A screw hopper empties through a sliding gate under its floor, which slopes at 36 degrees. Datum: the floor's lower edge, on its underside, at the middle of the opening; u runs up the slope, v across.

1. Shut an opening from u = 0 to 94 mm, v = ±75 mm. Travel 88 mm by hand, and fall shut unaided.
2. Two acetal runners carry it: 3.6 mm high inside, side walls at v = ±85.6 mm, ledges in to ±76 mm, end stops at u = 10 and 252 mm with 3 mm corner radii.
3. A step's top edge crosses at u = -2.1 mm, 0.8 mm below the underside. Screws must slide on to it without meeting an edge.
4. A 3 mm handle blade joins the underside at u = 11 to 14 mm; the hand pushes as far out as v = 140 mm.
5. M6 x 20 screws lie up to 275 mm deep, at 3.5 kg per litre.
6. Dry, indoors. 150 a year.

Screws slide over this plate, so it is bare 304 sheet with no coating to chip, laser cut flat.

At full depth they press with 3,500 x 9.81 x 0.275 = 9.4 kPa. Sheet 3 mm thick, spanning 152 mm between the ledges, bows about 0.15 mm and keeps 0.6 mm of play in the runners.

The body is 170 mm wide and 154 mm long, which gives 88 mm of travel between the stops. Only the lower 94 mm is full plate; above it two horns, 20 mm wide, run on along the runners. They matter because the push is off centre. At 140 mm out, a slide jams when friction exceeds length / (2 x 140): 0.55 with the horns, 0.34 without.

A tongue 150 mm wide passes between the stops to u = -1.5 mm. Its top lies just above the step's edge, so screws drop on to the step. The shoulders beside it meet the lower stops.

CAD program (CadQuery, mm):

```python
"""Gate. It is pushed up the slope by its grip to empty the hopper, and slides shut by its weight; two horns keep it from cocking.

The origin is the brief's datum, but x runs down the slope: u = -x, v = y, and z = 0 is the underside of the hopper's floor.
"""

import cadquery as cq

OPENING_R = 8
DRAIN_W = 150
GATE_X = (-164, -10)
GATE_TIP = 1.5
GATE_W = 170
GATE_T = 3
GATE_PLAY = 0.6
HORN_L = 60
HORN_W = 20

under, between = -GATE_PLAY - GATE_T, GATE_W / 2 - HORN_W

plate = (
    cq.Workplane("XY", origin=(GATE_X[0], 0, under))
    .box(GATE_X[1] - GATE_X[0], GATE_W, GATE_T, centered=(False, True, False))
    .edges("|Z")
    .fillet(4)
)
gap = (
    cq.Workplane("XY", origin=(GATE_X[0], 0, under))
    .box(2 * HORN_L, 2 * between, GATE_T, centered=(True, True, False))
    .edges("|Z")
    .fillet(OPENING_R)
)
tip = cq.Workplane("XY", origin=(GATE_X[1], 0, under)).box(
    GATE_TIP - GATE_X[1], DRAIN_W, GATE_T, centered=(False, True, False)
)

result = plate.cut(gap).union(tip)
```
